In a robotic mower the blade motor hangs shaft down and moves 15 mm up and down from its middle height; this piece carries and encloses it. Zero is the motor's lower face, on the cutter's axis. The motor is 57 mm across and 56 mm high, with four M4 holes on a 38 mm circle and a 22 mm pilot. The carrier slides in a drum of the chassis, 32 mm long, whose lower mouth lies at 19 mm at middle height and is 89.4 mm wide, opening by half a degree upward. It is put in from above. A lifting bridge is fixed at 99 mm, 53 mm to each side. A rubber boot is tied round the upper end. A blade shield is fixed underneath on a 70 mm circle, and a 17 mm hub neck turns below, ending at -4 mm. Motor torque peaks at 0.3 N m. Wet clippings and hose water come from below. 15,000 a year.

It has to slide, seal and stay true in the wet, so I mould it in glass-filled polypropylene, which takes up hardly any water.

The outside tapers by the same half degree as the drum. That serves as mould draft and keeps the gap between 0.37 and 0.63 mm a side over the whole travel. The 2.8 mm wall stands well clear of the motor, and that space holds four bosses for the shield's screws.

The floor is 3.5 mm thick, with a groove for an O-ring of 48 × 2 mm under the motor's face. A short collar below it surrounds the hub's neck by 3 mm, so clippings have no straight way to the shaft.

At the top, a flange wider than the drum keeps the cup from falling through. Its two ears carry 10 mm bosses for the bridge. A step under the flange limits how far the boot's tie can squeeze the rubber.

The part in build123d (millimetres):

```python
"""Motor cup. The motor's lower face, the brief's zero, lies at z = 71."""

import math
from functools import cache
from build123d import *

SIDES = (-1, 1)  # right, left
BOSS = 8.4
PILOT = 3.3
CUP_Z, CUP_FLOOR, CUP_TOP, CUP_RADIUS, CUP_WALL, CUP_DRAFT, CUP_EAR = 67.5, 3.5, 160, 44, 2.8, 0.5, 53
MOTOR_CIRCLE = 38
SHIELD_CIRCLE = 70
MOTOR_SEAL = 48
MOTOR_CORD = 2
BRIDGE_Z = 170


def lean(degrees):
    return math.tan(math.radians(degrees))


def circle(count, diameter, start=0.0):
    """Places on a bolt circle."""
    turns = [math.radians(start + 360 * k / count) for k in range(count)]
    return [(diameter / 2 * math.cos(t), diameter / 2 * math.sin(t)) for t in turns]


def section(points):
    """A closed (radius, z) outline, to be revolved about z."""
    return Face(Wire.make_polygon([(r, 0, z) for r, z in points]))


def post(x, y, start, end, d, draft=0.0, plane=Plane.XY):
    """A round of diameter d at start that widens by draft toward end."""
    at = Plane(plane.from_local_coords((x, y, start)), plane.x_dir, plane.z_dir * math.copysign(1, end - start))
    length = abs(end - start)
    return Solid.make_cone(d / 2, d / 2 + length * lean(draft), length, at) if draft else Solid.make_cylinder(d / 2, length, at)


def pilot(x, y, mouth, end, d=PILOT, plane=Plane.XY):
    """The drafted hole for a thread-forming screw."""
    return post(x, y, mouth, end, d + 0.1, -0.55, plane)


def cup_radius(z):
    return CUP_RADIUS + (z - CUP_Z) * lean(CUP_DRAFT)


BELLOWS_WALL = 2
CUP_GRIP = cup_radius(CUP_TOP) - 0.3
TIE_GRIP = BELLOWS_WALL - 0.3
CUP_STEP = CUP_TOP - 4.6


@cache
def make_motor_cup():
    floor, top, step = CUP_Z + CUP_FLOOR, cup_radius(CUP_TOP), CUP_GRIP + TIE_GRIP
    with BuildPart() as cup:
        revolve(section([(11.1, CUP_Z - 3.5), (13.4, CUP_Z - 3.5), (13.6, CUP_Z), (CUP_RADIUS - 1, CUP_Z), (cup_radius(CUP_Z + 1), CUP_Z + 1), (cup_radius(CUP_STEP), CUP_STEP), (step, CUP_STEP), (step, CUP_TOP - 3),
                         (top + 4, CUP_TOP - 3), (top + 4, CUP_TOP), (top - CUP_WALL + 0.1, CUP_TOP), (CUP_RADIUS - CUP_WALL, floor), (11.1, floor)]))
        with BuildSketch(Plane.XY.offset(floor)):  # groove for the motor's O-ring
            Circle(MOTOR_SEAL / 2 + 1.35 * MOTOR_CORD)
            Circle(MOTOR_SEAL / 2, mode=Mode.SUBTRACT)
        extrude(amount=-0.75 * MOTOR_CORD, mode=Mode.SUBTRACT)
        with BuildSketch(Plane.XY.offset(CUP_TOP)):
            SlotOverall(2 * CUP_EAR + 12, 16, rotation=90)
            Circle(top, mode=Mode.SUBTRACT)
        extrude(amount=-3)
        add([post(0, s * CUP_EAR, BRIDGE_Z, CUP_TOP, BOSS, 1) for s in SIDES] + [post(x, y, CUP_Z + 15, floor, BOSS, 0.6) for x, y in circle(4, SHIELD_CIRCLE, 45)])
        add([*(pilot(0, s * CUP_EAR, BRIDGE_Z, CUP_TOP - 1.2) for s in SIDES), *(pilot(x, y, CUP_Z, CUP_Z + 12.5) for x, y in circle(4, SHIELD_CIRCLE, 45)),
             *(post(x, y, CUP_Z, floor, 4.4) for x, y in circle(4, MOTOR_CIRCLE))], mode=Mode.SUBTRACT)
    return cup.part


result = make_motor_cup()
```
